A pair of these stands on the flanks of a lifter's 80 mm square extension tube and holds the rear of the tilt actuator above it. With the actuator's 16 mm rear pin as datum, the tube's top is 108 mm lower and its front end, closed by a welded back plate, 595 mm ahead; a cross plate carrying the pin's fork joins the pair between 35 and 45 mm behind the pin. The actuator presses the pair forward with up to 15 kN, along a line that rises by up to 4° toward the front as it swings, a larger tube slides up to 515 mm ahead of the pin when the arm closes, fittings 43 mm below the pin pass underneath, the pin's hexagon head is 22 mm across flats, and 300 are needed a year.

The closing tube leaves only the last 80 mm of the extension free, so each arm stands on a post there and reaches back 560 mm to the cross plate.

It is one laser-cut outline in 8 mm S355. The arm is 52 mm high, so its underside is 26 mm below the pin and clears the fittings by 17 mm. Each side takes 7.5 kN in compression. Over the 550 mm from cross plate to post, with the cross plate holding the ends square, 8 × 52 mm buckles at about 15 kN. When the actuator's line rises by 4°, each arm is also pulled up with 0.53 kN; 515 mm ahead, at the post, that bends it with 75 MPa, on top of 18 MPa of compression.

The post is 80 mm wide and laps 68 mm down the tube's flank for welding. The closing tube comes right up to its rear edge, so that edge gets no bead: the welds run along the foot, the tube's top corner and the back plate. At the tube's top, a level pull has a lever of 108 mm, and one that rises by 4° has 147 mm about the post's middle. 7.5 kN × 147 mm over 8 × 80² / 6 gives 129 MPa, without help from the back plate. A 20 mm radius eases the inner corner.

A 28 mm hole at the pin lets its head, 25.4 mm over corners, pass through for service.

The model, in CadQuery:

```python
"""Tilt arm."""

import cadquery as cq

EXTENSION = 400
PLATE = 10
LIGHT_PLATE = 8
LUG_RISE = 35
BOOM_Z = 1360
JIB_Y = (-660, 525)
INNER_Y = (-255, 1005)
PIN_ACCESS = 28
TILT_REAR = (410, 1508)
TILT_ARM_HEIGHT = 52

TILT_ARM_REAR = TILT_REAR[0] - LUG_RISE - PLATE
ARM_POST_Y = JIB_Y[1] + EXTENSION  # the posts meet the jib when the extension is pushed in

rear, post, front = (y - TILT_REAR[0] for y in (TILT_ARM_REAR, ARM_POST_Y, INNER_Y[1]))
half, foot = TILT_ARM_HEIGHT / 2, BOOM_Z - 28 - TILT_REAR[1]
corners = [
    (rear, -half, 4),
    (post, -half, 20),
    (post, foot, 4),
    (front, foot, 0),
    (front, half, 40),
    (rear, half, 4),
]

result = (
    cq.Workplane("YZ")
    .polyline([(y, z) for y, z, r in corners])
    .close()
    .moveTo(0, 0)
    .circle(PIN_ACCESS / 2)
    .extrude(LIGHT_PLATE)
)
for y, z, r in corners:
    if r:
        corner = cq.selectors.NearestToPointSelector((LIGHT_PLATE / 2, y, z))
        result = result.edges(corner).fillet(r)
```
